- Ties the top of an upright inverter tray to a battery clamp, so that the tray cannot rock.
- Datum: the axis of an M5 screw that enters the clamp's flat flange from above; z = 0 on the flange.
- Tray: 1.5 mm steel sheet, its back face upright at x = 18.5. Its side edge is 9.5 mm from the axis in y, and its top bend begins at z = 29.
- The flange reaches 13 mm from the axis toward the tray, and much further the other way.
- The clamp's place varies with the cells' thickness: the slots in its feet, 7.5 mm wide and 10.5 mm long on M6 studs, let it shift by 2.25 mm either way in y.
- Load: 60 N along x on rough ground.
- 400 a year, in a dry box.

The two faces stand at right angles, so the part is a small angle: one leg flat on the flange under the screw, the other against the tray, to which it is welded.

It is 18 mm wide, which stays 0.5 mm inside the tray's edge. The upright leg is 22 mm high and ends below the tray's top bend. Behind the screw, 9 mm of tail gives the head a full seat.

With 60 N at half the leg's height, about 10 mm above the lower leg's middle, the bend sees 0.6 N m. A section of 18 x 2² / 6 = 12 mm³ makes that 50 MPa, so 2 mm of DC01 is enough.

The M5 screw goes through a slot 6.6 mm wide and 10 mm long in y, which gives 2.5 mm either way. A round 6.6 mm hole has only 0.8 mm of play all round: it falls 1.45 mm short of the clamp's 2.25 mm in y, and there the screw misses its thread. The screw's head, 9.5 mm across, bears on the slot's two long sides. The 8 mm of width left beside the slot sees at most 0.6 N m / 5.3 mm³ = 113 MPa, which DC01 still bears. Laser, one bend, then zinc plating together with the tray.

The part in CadQuery (millimetres):

```python
"""Tray stay. Welded to the tray, and screwed from above to an end plate's flange; the screw's axis is z."""

import cadquery as cq

CLEAR = {3: 3.4, 4: 4.5, 5: 5.5, 6: 6.6, 8: 9, 16: 17}  # clearance holes
SHEET = 1.5
PACK_X = -80
TRAY_X = 75
STAY_W, STAY_TAIL, STAY_LEG, STAY_T, STAY_HOLE = 18, 9, 22, 2, (135, 22)  # the hole is on the end plate's flange
STAY_REACH = TRAY_X - SHEET - PACK_X - STAY_HOLE[0]
STAY_SLOT = (10, CLEAR[6])  # along y, where the end plate's place varies with the cells' thickness

# Sheet of thickness STAY_T, bent square to an inside radius of STAY_T
stay = (
    cq.Workplane("XZ")
    .moveTo(-STAY_TAIL, 0)
    .lineTo(STAY_REACH - 2 * STAY_T, 0)
    .tangentArcPoint((STAY_REACH, 2 * STAY_T), relative=False)
    .lineTo(STAY_REACH, STAY_LEG)
    .lineTo(STAY_REACH - STAY_T, STAY_LEG)
    .lineTo(STAY_REACH - STAY_T, 2 * STAY_T)
    .tangentArcPoint((STAY_REACH - 2 * STAY_T, STAY_T), relative=False)
    .lineTo(-STAY_TAIL, STAY_T)
    .close()
    .extrude(STAY_W / 2, both=True)
)
stay = stay.cut(cq.Workplane("XY").slot2D(*STAY_SLOT, angle=90).extrude(STAY_T))

result = stay
```
